A robot arm stands on a welded steel stand with four legs. Each leg needs a foot that ties it to a workshop floor.

- The leg is a 50 × 50 mm steel tube with a 3 mm wall, welded on top of the foot. Datum: the leg's centre, with x pointing outward from the stand.
- One M12 floor anchor holds each foot. Its 24 mm washer and a socket must fit beside the tube.
- When the arm moves hard, the anchor holds the foot down against a lift of 2 kN.
- The foot may reach 125 mm from the leg's centre along x, where the allowed floor space ends.
- Indoor floor, with some oil.
- 1,200 a year.

The foot is a short cantilever: the leg pulls up and the anchor holds down beside it. I cut it from S235 plate by laser, since the steel welds readily to the leg and the outline, rounded corners and hole come in one cut.

It is 110 × 50 × 8 mm, flush with the leg on three sides and reaching 85 mm from its centre on the fourth. The 13.5 mm anchor hole lies at x = 63. That leaves 26 mm between the washer and the tube for a socket, and 22 mm from the hole's centre to the end.

Bending is worst at the tube's face, 38 mm from the anchor: 2,000 N × 38 mm / (50 × 8² / 6 mm³) = 143 MPa, against a yield of 235 MPa. At 6 mm thick it would reach 253 MPa and bend. The corners have a 5 mm radius.

CAD program (CadQuery, mm):

```python
"""Riser foot."""

import cadquery as cq

CLEAR = {3: 3.4, 4: 4.5, 5: 5.5, 6: 6.6, 8: 9, 10: 11, 12: 13.5, 14: 15.5, 16: 17.5}

LEG = 50
TUBE_R = 5
FOOT_L = 110
FOOT_T = 8
ANCHOR = (FOOT_L - LEG / 2 - 22, 0)

foot = (
    cq.Workplane("XY")
    .center(FOOT_L / 2 - LEG / 2, 0)
    .rect(FOOT_L, LEG)
    .extrude(FOOT_T)
    .edges("|Z")
    .fillet(TUBE_R)
    .cut(cq.Workplane("XY").center(*ANCHOR).circle(CLEAR[12] / 2).extrude(FOOT_T))
)

result = foot
```
